- Braces the foot of a trailer's mast against sideways rocking; one stands on each side.
- Datum: the corner where the mast's side face meets the level of the cross tube's top.
- Mast: 50.8 mm square steel tube, upright. Cross tube: 50.8 mm square steel tube, running level from the mast's foot for over 400 mm.
- The mast stands on a larger tube that fills the corner: it reaches 6.4 mm out from the mast's face and 12.7 mm up. A 5 mm weld runs round the mast on top of it.
- Load: about 870 N m at the foot for each g sideways, shared by the two sides.
- Outdoors, in mud and rain.
- 300 a year.

The job is to carry a moment round a corner that is already occupied, so the shape is a triangle with its inner corner cut off. It is 5 mm S235 plate, laser cut, welded to both tubes and powder coated with the frame.

It reaches 190 mm along the cross tube and 165 mm up the mast. The cut runs from 28 mm out to 40.7 mm up. That passes the larger tube's corner by about 11 mm and leaves room for the mast's own weld.

The weld on the cross tube is 162 mm long, centred 134 mm from the mast's middle. If the pair took the whole moment, each would carry 870 / 0.269 = 3.2 kN, or 4 MPa over 162 × 5 mm. So 5 mm plate is ample, and the long legs serve to spread the load along both tubes. The outer tips end 12 mm wide with 5 mm radii, so there is metal to weld to at the ends.

The part in build123d (millimetres):

```python
"""Foot gusset. Origin in the corner between the mast and a cross tube."""

from build123d import *

TUBE = 50.8
HALF = TUBE / 2
RECEIVER_TUBE = (63.5, 6, 8)
PLATE = 5
TYRE_R = 278
FRAME_Z = TYRE_R + TUBE
FRAME_LOW, FRAME_TOP = FRAME_Z - HALF, FRAME_Z + HALF
RECEIVER_HALF = RECEIVER_TUBE[0] / 2  # the receiver is the larger tube that the mast stands on
RECEIVER_Z = FRAME_LOW + RECEIVER_HALF
RECEIVER_TOP = RECEIVER_Z + RECEIVER_HALF
FOOT_GUSSET = (190, 165)
SNIPE = 14


def outline(points, radius=0, plane=Plane.XY):
    """A closed outline. A third number at a point rounds that corner; radius rounds the others."""
    with BuildSketch(plane) as sketch:
        corners = [p[:2] for p in points]
        turning = sum(a[0] * b[1] - a[1] * b[0] for a, b in zip(corners, corners[1:] + corners[:1]))
        Polygon(*(corners if turning > 0 else corners[::-1]), align=None)
        for point in points:
            if r := point[2] if len(point) > 2 else radius:
                fillet(sketch.vertices().sort_by_distance(point[:2])[0], r)
    return sketch.sketch


reach, high = FOOT_GUSSET
with BuildPart() as gusset:
    extrude(outline([(0, high), (0, RECEIVER_TOP - FRAME_TOP + 2 * SNIPE), (2 * SNIPE, 0), (reach, 0), (reach, 12, 5), (12, high, 5)]), PLATE)

result = gusset.part
```
